In the base of a service robot, a 6.8 kg battery pack slides in from the front and must be held sideways, from above and at the rear. The pack is 200 mm wide, 172 mm deep and 104 mm high, and its underside runs 5 mm above a steel deck. That deck offers four M5 threads in a rectangle of 228 by 90 mm about the pack's centre. A hand may push the pack home with 100 N. The same piece props the front of an aluminium deck whose underside lies 122 mm above the steel one, at two M3 points 60 mm either side of the centre and 51 mm ahead of it, with up to 50 N on each. Make 200 a year, for a dry space.

One bent sheet can do all three jobs, so I use 2 mm S235, laser-cut and zinc-plated. A strip 120 mm wide forms a bridge over the pack with 1 mm of play at each side and above. Its feet turn outward to the four M5 screws, which stay reachable from above.

From the rear edge of the roof, a tongue 80 mm wide runs back and turns down as the pack's end stop. It reaches 70 mm down, so it covers most of the pack's height and leaves the space below open. If the pack strikes only its lower edge, 69 mm below the bend, the stress is 100 × 69 / 53 = 130 MPa, against a yield of 235 MPa.

Two 4.2 mm holes in the roof take pressed-in M3 standoffs, 12 mm long, for the deck above. With 50 N on each, 42 mm in from the legs, the roof sees about 50 × 42 / 80 = 26 MPa, taken over its full width.

The model, in build123d:

```python
"""Battery guard. x and y start at the pack's centre, with the front at +y; z starts 104 below the top of the steel deck."""

from build123d import *

TOP_Z = 732
SIGNS = [(1, 1), (1, -1), (-1, 1), (-1, -1)]
CLEAR = {3: 3.4, 4: 4.5, 5: 5.5, 6: 6.6}  # clearance holes, ISO 273 medium
STANDOFF_HOLE = 4.2
SHEET_T, SHEET_R = 2, 2  # the sheet's thickness and inside bend radius
CASTOR_H = 100
CASTOR_DECK_T = 4
CASTOR_DECK_TOP = CASTOR_H + CASTOR_DECK_T
BATTERY = (200, 172, 104)
BATTERY_Y = 54
RUNNER = (20, 216, 5)
BATTERY_Z = CASTOR_DECK_TOP + RUNNER[2]
GUARD_W, GUARD_PLAY, GUARD_FOOT, GUARD_HOLES, GUARD_TAB = 120, 1, 20, (228, 90), (80, 70)
GUARD_PROPS = [(60, 105), (-60, 105)]  # standoffs here carry the aluminium deck's front; as in BATTERY_Y, y starts 54 behind the pack's centre
GUARD_TOP = BATTERY_Z + BATTERY[2] + GUARD_PLAY + SHEET_T


def grid(dx, dy, at=(0, 0)):
    """The corners of a rectangle about a point; two points if it has no height."""
    return [(at[0] + i * dx / 2, at[1] + j * dy / 2) for i, j in SIGNS if dy or j > 0]


GUARD_X, GUARD_Y, GUARD_MID = BATTERY[0] / 2 + GUARD_PLAY + SHEET_T / 2, BATTERY[1] / 2 + GUARD_PLAY + SHEET_T / 2, GUARD_TOP - SHEET_T / 2
GUARD_LINE = [(s * u, z) for s in (-1, 1) for u, z in [(GUARD_X + GUARD_FOOT, CASTOR_DECK_TOP + SHEET_T / 2), (GUARD_X, CASTOR_DECK_TOP + SHEET_T / 2), (GUARD_X, GUARD_MID)][::-s]]
GUARD_TAB_LINE = [(-GUARD_Y, GUARD_TOP - GUARD_TAB[1]), (-GUARD_Y, GUARD_MID), (GUARD_W / 2, GUARD_MID)]


def drill(points, d):
    """Through holes along z in the part that is being built."""
    with BuildPart(mode=Mode.PRIVATE) as holes:
        with Locations(*points):
            Cylinder(d / 2, 2 * TOP_Z + 20)
    return holes.part


def bent(line, plane, width, t=SHEET_T, r=SHEET_R):
    """Sheet of one thickness along a middle line, with round bends."""
    with BuildPart(mode=Mode.PRIVATE) as strip:
        with BuildSketch(plane):
            with BuildLine():
                FilletPolyline(*line, radius=r + t / 2)
            trace(line_width=t)
        extrude(amount=width / 2, both=True)
    return strip.part


with BuildPart() as guard:
    add(bent(GUARD_LINE, Plane.XZ, GUARD_W))
    add(bent(GUARD_TAB_LINE, Plane.YZ, GUARD_TAB[0]))  # the pack is pushed home against this tab
    add(drill(grid(*GUARD_HOLES), CLEAR[5]), mode=Mode.SUBTRACT)
    add(drill([(x, y - BATTERY_Y) for x, y in GUARD_PROPS], STANDOFF_HOLE), mode=Mode.SUBTRACT)

result = guard.part
```
